This see-through floor carries the electronics of a classroom robot above its soft lithium pack, which lies 6.4 mm below it, so nothing sharp may point down there. Positions are from the centre line and the nose, in mm, left positive. It rests on 4-40 posts at (±35, 18) and (±35, 113), and carries 4-40 columns above the front pair and at (±33.5, 42). On top sit a 60 × 40 board with M2 screws at (±27.5, 10) and (±27.5, 45), and a 53.3 × 68.6 controller centred at 92 with M2.5 screws at (-24.1, 112.3), (-19.1, 60.3) and (8.9, 60.3). A fuse holder's 14 × 7 neck comes up at (31.5, 72), long side fore and aft, and its leads need tying down at 60 and 84. A 7.9 × 9.4 plug must pass at (31, 98.5). Fifty a year.

Clear acrylic lets pupils see through to the battery and wiring, and a laser cuts the outline and both openings in one pass. The plate is 80 mm wide and runs from 4.5 to 127 mm, enough for both boards in line and the posts beside them.

Its 4.8 mm thickness comes from the screws. A nut or screw tip below could touch the pack, so all seven board holes are tapped, M2 and M2.5, and the screws can end inside the plate. The holes are drilled and tapped in a jig.

Posts and columns get 3.2 mm clearance holes. The fuse holder's window has 0.3 mm of play. Pairs of 3.2 mm holes at 60 and 84 mm let cable ties hold its leads, so a tug does not reach the connectors. The cable slot, 19 × 8.4 mm, passes the plug and leaves length for other wires.

The model, in build123d:

```python
"""Lower deck."""

from build123d import *

LEFT, RIGHT = 1, -1
SIDES = (LEFT, RIGHT)
UNC_HOLE = 3.2
M2 = 2
M25 = 2.5
SMALL_R = 0.8
POST_X = 35
POST_FRONT = 18
POST_REAR = 113
POSTS = [(s * POST_X, y) for y in (POST_FRONT, POST_REAR) for s in SIDES]
REAR_COLUMN = (33.5, 42)
COLUMNS = POSTS[:2] + [(s * REAR_COLUMN[0], REAR_COLUMN[1]) for s in SIDES]
DECK_W = 80
DECK_R = 3
LOWER_T = 4.8
LOWER_FRONT = 4.5
LOWER_REAR = 127
CABLE_SLOT, CABLE_SLOT_SIZE = (31, 98.5), (19, 8.4)  # the supply lead's JST VH plug passes through it
PERF_Y = 27.5
PERF_HOLES = (55, 35)
UNO_Y = 92
UNO_HOLES = ((-24.13, 20.32), (-19.05, -31.75), (8.89, -31.75), (24.13, 19.05))
UNO_SCREWS = UNO_HOLES[:3]
HOLDER_AT, HOLDER_SIZE, HOLDER_NECK, HOLDER_PLAY, BOOT_D, BOOT_L = (31.5, 72), (20, 8, 9), (14, 7), 0.3, 5, 4
TIE_T = 1
TIES = [(HOLDER_AT[0], HOLDER_AT[1] + s * (HOLDER_SIZE[0] + BOOT_L) / 2) for s in SIDES]


def grid_points(pitch_x, pitch_y, columns, rows, at=(0, 0)):
    return [(at[0] + (i - (columns - 1) / 2) * pitch_x, at[1] + (j - (rows - 1) / 2) * pitch_y) for i in range(columns) for j in range(rows)]


DECK_BOARD_HOLES = grid_points(*PERF_HOLES, 2, 2, (0, PERF_Y))
DECK_UNO_HOLES = [(x, y + UNO_Y) for x, y in UNO_SCREWS]


def lower_deck_sketch():
    with BuildSketch() as deck:
        with Locations((0, LOWER_FRONT)):
            RectangleRounded(DECK_W, LOWER_REAR - LOWER_FRONT, DECK_R, align=(Align.CENTER, Align.MIN))
        with Locations(CABLE_SLOT):
            SlotOverall(*CABLE_SLOT_SIZE, rotation=90, mode=Mode.SUBTRACT)
        with Locations(HOLDER_AT):
            RectangleRounded(*(size + HOLDER_PLAY for size in HOLDER_NECK), SMALL_R, rotation=90, mode=Mode.SUBTRACT)
    return deck.sketch


TIE_HOLES = [(x + s * (BOOT_D / 2 + TIE_T), y) for x, y in TIES for s in SIDES]
LOWER_HOLES = {UNC_HOLE: POSTS + COLUMNS[2:] + TIE_HOLES}
LOWER_THREADS = {M2: DECK_BOARD_HOLES, M25: DECK_UNO_HOLES}  # the boards' screws end inside the deck, so that nothing sharp faces the battery
outline = lower_deck_sketch()
thickness = LOWER_T
holes = LOWER_HOLES | LOWER_THREADS

with BuildPart() as plate:
    extrude(outline, thickness, dir=(0, 0, 1))
    with BuildSketch():
        for diameter, points in holes.items():
            with Locations(points):
                Circle(diameter / 2)
    extrude(amount=thickness, mode=Mode.SUBTRACT)

result = plate.part
```
